- Turns a robot arm's first link; the drive pulley is below and the link's hub above.
- Datum: top face of the upper bearing; depths are measured down from it.
- Bearings: 30 mm bore, with spacer a stack from 0 to 46.
- Below them a spacer and pulley of 20 mm bore reach to 71 and a flag ring to 73. An M20 x 1 lock nut, 6 mm tall, clamps all of it. The pulley's 4 x 4 x 12 key is centred at 62.5.
- The hub's underside is 3.5 mm above the datum, with a 33.5 mm recess 2 mm deep, four M4 screws on a 22 mm circle and a 3 mm dowel at radius 11, midway between two of the screws and at the key's angle.
- A 4 mm tube and two thin cables pass through the middle.
- Peak torque 5 N m, tilt 6 N m. Make 300 a year.

With a 12 mm bore for the tube and cables, the 20 mm end still sees under 4 MPa of shear at 5 N m, away from the key seat. Wear at the bearing seats and the fine thread matter more than strength. I turn the shaft from 303 stainless, which cuts cleanly and needs no plating on its fits. Both journals and the thread come from one chucking.

A head of 33.46 mm bears on the upper inner ring and also centres the hub in its recess. The 30 mm journal stops 0.5 mm short of the lower bearing's end, so the clamped parts press on the ring and not on the shaft's step.

The key seat is 2.5 mm deep, which leaves 1.5 mm of wall over the bore. A larger key would cut further into that. Four M4 threads and a pressed dowel in the head carry torque and angle to the hub.

The model, in CadQuery:

```python
"""Shoulder shaft, head up; z = 0 is its lower end, 79 mm below the brief's datum."""

import cadquery as cq

HOUSING_Z = 480
HOUSING_TOP = 528
HOUSING_LIP = 2
SHOULDER_TOP = HOUSING_TOP - HOUSING_LIP
SHAFT_Z, SHAFT_TOP, SHAFT_BORE, SHAFT_CIRCLE, KEY_Z = 447, 531.5, 12, 22, 463.5
METRIC = {2.5: (0.45, 2.9, 5), 3: (0.5, 3.4, 6.5), 4: (0.7, 4.5, 8), 5: (0.8, 5.5, 9.5), 6: (1, 6.6, 11), 10: (1.5, 11, 18)}
PLAY, TIGHT = 0.04, 0.02  # off each pilot, and off each hole that takes a press fit
PIN = 3
PIN_L = 8


def tapped(places, m, depth):
    """Blind threads, drilled three pitches deeper."""
    pitch = METRIC[m][0]
    thread = places.circle(m / 2).extrude(-depth)
    core = places.circle(round(m - pitch + 0.001, 1) / 2).extrude(-depth - 3 * pitch)
    return thread.union(core)


def corners(profile):
    """Radius and height of a turned profile's corners; it is given as (diameter, height) or (diameter, height, chamfer)."""
    points, out = [cq.Vector(p[0] / 2, p[1]) for p in profile], []
    for k, (p, given) in enumerate(zip(points, profile)):
        near = points[k - 1], points[(k + 1) % len(points)]
        out += [p + (q - p).normalized() * given[2] for q in near] if len(given) > 2 else [p]
    return [(p.x, p.y) for p in out]


def on_top():
    return cq.Workplane("XY", origin=(0, 0, SHAFT_H))


SHAFT_DOWEL = (SHAFT_CIRCLE / 2, 0)
SHAFT_H = SHAFT_TOP - SHAFT_Z
SHAFT_HEAD = 33.5
SHOULDER_SHAFT = [(SHAFT_BORE, 0, 1), (20, 0, 0.8), (20, HOUSING_Z + 0.5 - SHAFT_Z), (30, HOUSING_Z + 0.5 - SHAFT_Z, 0.5), (30, SHOULDER_TOP - SHAFT_Z), (SHAFT_HEAD - PLAY, SHOULDER_TOP - SHAFT_Z),
                  (SHAFT_HEAD - PLAY, SHAFT_H, 0.4), (SHAFT_BORE, SHAFT_H, 0.8)]
KEY_W, KEY_L = 4, 12  # a DIN 6885 key, two sizes down for the hollow shaft

shaft = (
    cq.Workplane("XZ")
    .polyline(corners(SHOULDER_SHAFT))
    .close()
    .revolve(360, (0, 0, 0), (0, 1, 0))
)
keyway = (
    cq.Workplane("YZ", origin=(10, 0, KEY_Z - SHAFT_Z))
    .slot2D(KEY_L, KEY_W, 90)
    .extrude(-2.5)
)
shaft = shaft.cut(keyway)

for k in range(4):
    screw = tapped(on_top().center(SHAFT_CIRCLE / 2, 0), 4, 7.2)
    shaft = shaft.cut(screw.rotate((0, 0, 0), (0, 0, 1), 45 + 90 * k))

dowel = on_top().center(*SHAFT_DOWEL).circle((PIN - TIGHT) / 2).extrude(-(PIN_L / 2 + 0.5))
result = shaft.cut(dowel)
```
